- A robot's cables rise through the middle of its base reducer. This part keeps them off the spinning input shaft there, and off the edge of a steel plate below.
- Datum: the reducer's output face, looking down. The part is fixed to this face and turns with it, ±170°.
- Output bore: 35 mm, with a 1 mm chamfer. Four M3 threads at ±37 and ±8 mm from the centre.
- Input shaft: 36 mm bore, from 6 to 83 mm down, up to 3,125 rpm. It must never be touched.
- Steel plate: 87 to 92 mm down, with a 36 mm hole.
- Cable bundle: 14 mm thick, greased, twisting and rubbing at both ends.
- Room above: 112 mm in diameter.
- 2,000 a year.

Cables rub here all their life, so the wall should be slippery and without sharp edges. Acetal is slippery, and it can be moulded complete, with rounded edges, in one shot.

It is a tube with a flange. The tube reaches 97 mm down, 5 past the steel plate, so the bundle leaves it below the plate's edge. At the top it is 34.8 mm outside, and it tapers by 1° a side. The mould needs that draft, and it also helps the clearance: 0.7 mm a side where the fast shaft begins, 2 mm where it ends.

The wall is 2 mm throughout. That leaves a bore of 27 mm at the narrow end, ample for a 14 mm bundle that has to twist.

The mouth is rounded with R3, where the cables bend over it. The lower end has R1.5 on its inner edge: the bundle rubs there too, and a square edge would chafe it. The 2 mm wall has room for that. The mould's cavity forms this radius, as the core pin leaves upward; the two meet inside the bore, where no flash may stand. Under the flange the root has R1, which lies in the reducer's chamfer. The flange is 90 mm across and 2 thick, with four 3.4 mm holes over the M3 threads.

CAD program (CadQuery, mm):

```python
"""J1 cable sleeve."""

import math
import cadquery as cq

CLEAR = {3: 3.4}

# The hollow reducer that the sleeve goes through: its output face is z = length
J1_LENGTH = 48
J1_TAIL = 35
J1_BORE = 36
J1_SLEEVE_SPOTS = [(-37, -8), (-37, 8), (37, -8), (37, 8)]

SLEEVE_T = 2
J1_SLEEVE_FLANGE = 90
SLEEVE_ROOT = SLEEVE_T / 2      # radius between tube and flange, which lies in the chamfer of the reducer's bore; the mouth's is one wall more
SLEEVE_END = 1.5      # radius inside the lower end, where the harness rubs; the cavity forms it, as the core pin leaves upward


def sleeve_form(flange, wall, beyond):
    """A moulded tube that turns with a hollow reducer's output and keeps the harness off the input shaft and the motor plate."""
    length, r = J1_LENGTH + J1_TAIL + beyond, J1_BORE / 2 - 0.6
    taper = 0.018 * length
    draft = math.atan2(taper, length)
    du, dv = math.sin(draft), math.cos(draft)      # up along the tube's wall

    # from each sharp corner to the ends of its radius
    root = SLEEVE_ROOT / math.tan(math.pi / 4 + draft / 2)
    mouth = (SLEEVE_ROOT + SLEEVE_T) / math.tan(math.pi / 4 + draft / 2)
    end = SLEEVE_END / math.tan(math.pi / 4 - draft / 2)

    body = (
        cq.Workplane("XZ")
        .moveTo(r - wall + mouth, SLEEVE_T)
        .lineTo(flange / 2, SLEEVE_T)
        .lineTo(flange / 2 - 0.1, 0)
        .lineTo(r + root, 0)
        .tangentArcPoint((r - root * du, -root * dv), relative=False)
        .lineTo(r - taper, -length)
        .lineTo(r - wall - taper + end, -length)
        .tangentArcPoint((r - wall - taper + end * du, -length + end * dv), relative=False)
        .lineTo(r - wall - mouth * du, SLEEVE_T - mouth * dv)
        .tangentArcPoint((r - wall + mouth, SLEEVE_T), relative=False)
        .close()
        .revolve(360, (0, 0, 0), (0, 1, 0))
    )
    screws = (
        cq.Workplane("XY")
        .pushPoints(J1_SLEEVE_SPOTS)
        .circle(CLEAR[3] / 2)
        .extrude(SLEEVE_T)
    )
    return body.cut(screws)


result = sleeve_form(J1_SLEEVE_FLANGE, 2, 14)
```
